A handheld welding tool of up to 8 kg is put down hot on a stand with two posts, and this part is the foot that keeps the stand upright on a workshop or site floor. The posts are square-cut 19 mm tubes of 304 stainless, closed at their tops; they stand on its upper face, 14 mm above the floor, on the long centre line and 97.5 mm to each side of the middle. They bring down 80 N, with the centre of mass about 200 mm up, and the foot may cover at most 300 x 130 mm; 2,000 are needed a year.

Two tubes need a level seat 14 mm above the floor, on a footprint within 300 x 130 mm. I cut the foot by laser from 2 mm 304 sheet, the same steel as the tubes, so that they can be welded on and the whole stand polished together.

All four edges are folded down. The rim sets the seat's height and stiffens the thin sheet between the posts. The corners are relieved at the bends, and the end walls stop 0.2 mm short of the side walls, because the brake needs open corners.

At 250 mm long, the sheet runs 18 mm past each tube, which leaves room for the weld. At 110 mm wide, the loaded stand tips sideways only beyond arctan(55 / 200) = 15 degrees.

A 4 mm hole under each tube lets the hot gas out. A tube closed at the top and welded all round would trap it.

The part in CadQuery (millimetres):

```python
"""Stand base."""

import cadquery as cq

BASE_L, BASE_W, BASE_H, BASE_T = 250, 110, 14, 2
POST_X = 97.5
RELIEF, GAP = 2 * BASE_T + 0.2, 0.2  # the brake needs open corners
WALL_H = BASE_H - RELIEF
FROM_FACE = (True, True, False)


def folded(span, length):
    """A sheet folded down at both ends of its span, bent at an inside radius of its thickness."""
    outside = (
        cq.Workplane("XY")
        .box(span, length, BASE_H, centered=FROM_FACE)
        .edges("|Y and >Z")
        .fillet(2 * BASE_T)
    )
    inside = (
        cq.Workplane("XY")
        .box(span - 2 * BASE_T, length, BASE_H - BASE_T, centered=FROM_FACE)
        .edges("|Y and >Z")
        .fillet(BASE_T)
    )
    return outside.cut(inside)


# A sheet with all four edges folded down to the rim, with relieved corners
lengthwise = folded(BASE_L, BASE_W - 2 * RELIEF)
crosswise = folded(BASE_W, BASE_L - 2 * RELIEF).rotate((0, 0, 0), (0, 0, 1), 90)

end_x = (BASE_L - BASE_T) / 2
end_walls = (
    cq.Workplane("XY")
    .pushPoints([(-end_x, 0), (end_x, 0)])
    .box(BASE_T, BASE_W - 2 * (BASE_T + GAP), WALL_H, centered=FROM_FACE)
)

side_y = (BASE_W - BASE_T) / 2
side_walls = (
    cq.Workplane("XY")
    .pushPoints([(0, -side_y), (0, side_y)])
    .box(BASE_L, BASE_T, WALL_H, centered=FROM_FACE)
)

base = lengthwise.union(crosswise).union(end_walls).union(side_walls)

# vents of the welded posts
vents = (
    cq.Workplane("XY")
    .pushPoints([(-POST_X, 0), (POST_X, 0)])
    .circle(4 / 2)
    .extrude(BASE_H)
)

result = base.cut(vents)
```
